We need the two rear corner posts of a rail robot's low body, 60 a year. Take the frame's corner as datum. Each post stands between the floor plate and the deck, 131 mm apart. Two 20 × 20 mm side rails butt against it, 40 mm in from the rear face; their centres lie 10 mm in from the side face, and 10 and 121 mm above the floor plate. Panels 2 mm thick lie on the rear and side faces and stop 18.3 mm short of the corner; the corner between them should be round and flush with them. Their screws sit 30 mm from the corner, at heights 10 and 121. A bumper mount bolts to the rear face at the same 30 mm, at heights 24 and 70. Somebody stepping on the bumper's end puts 770 N on the mount, 88 mm behind that face. The house is humid.

Everything bolts to this post at several heights on three faces, so I want slots and not drilled patterns. I saw it from an extruded corner profile in 6063-T6, 131 mm long, with nothing else to machine.

The section is an L with legs 40 mm long and 20 mm thick. Its slots are 6.2 mm wide at the mouth. One runs 30 mm from the corner in each outer face and takes panel and bumper screws alike; the slot in the end of the leg beside the rails takes their brackets. The outer corner stands 2 mm proud of both faces with a 20 mm radius, so it runs flush into the panels.

The step on the bumper makes 770 × 88 = 68 N m. The upper screw holds most of that with about 1.3 kN, on slot lips 1.8 mm thick. The section is the same about its diagonal, so one post fits left and right.

The model, in CadQuery:

```python
"""Rear post."""

import math
import cadquery as cq

BAR = 20
SLOT = ((3.1, 0), (3.1, 1.8), (5.5, 1.8), (5.5, 3), (2.5, 6))  # half width, depth
CORE_HOLE = 4.2
SHEET = 2
POST, POST_ROUND = 40, 20
BASE_Z = 35
DECK_Z = 166


def outline(points, length):
    """A prism through (x, y) corners; (x, y, r) rounds one."""
    body = cq.Workplane("XY").polyline([p[:2] for p in points]).close().extrude(length)
    for x, y, radius in (p for p in points if len(p) > 2):
        body = body.edges(cq.selectors.NearestToPointSelector((x, y, length / 2))).fillet(radius)
    return body


def both_halves(points):
    """An outline that is symmetric about the x axis, from its upper half."""
    return [*points, *[(x, -y) for x, y in reversed(points)]]


def t_slot(x, y, angle, length):
    """The slot whose mouth lies at (x, y) and looks toward angle."""
    points = both_halves([(1, SLOT[0][0]), *[(-depth, half) for half, depth in SLOT[1:]]])
    return outline(points, length).rotate((0, 0, 0), (0, 0, 1), angle).translate((x, y, 0))


def post_profile(length):
    """Corner profile with a round that stands flush with the panels; the frame's corner is the origin."""
    mid, step, leg = POST - BAR / 2, POST_ROUND - SHEET, BAR / 2
    body = outline([(0, step), (step, step), (step, 0), (POST, 0, 1), (POST, BAR, 1), (BAR, BAR), (BAR, POST, 1), (0, POST, 1)], length)
    middle = step - POST_ROUND * math.sqrt(0.5)
    corner = (
        cq.Workplane("XY")
        .moveTo(-SHEET, step)
        .lineTo(step, step)
        .lineTo(step, -SHEET)
        .threePointArc((middle, middle), (-SHEET, step))
        .close()
        .extrude(length)
    )
    body = body.union(corner)
    for mouth in ((mid, 0, -90), (POST, leg, 0), (mid, BAR, 90), (0, mid, 180), (leg, POST, 90), (BAR, mid, 0)):
        body = body.cut(t_slot(*mouth, length))
    body = body.cut(outline([(1, 17, 1), (4, 8, 6), (8, 4, 6), (17, 1, 1), (20.5, 3), (24, 7, 1), (24, 13, 1), (13, 24, 1), (7, 24, 1), (3, 20.5)], length))
    cores = cq.Workplane("XY").pushPoints([(mid, leg), (leg, mid)]).circle(CORE_HOLE / 2).extrude(length)
    return body.cut(cores)


bottom = BASE_Z
top = DECK_Z

result = post_profile(top - bottom)
```
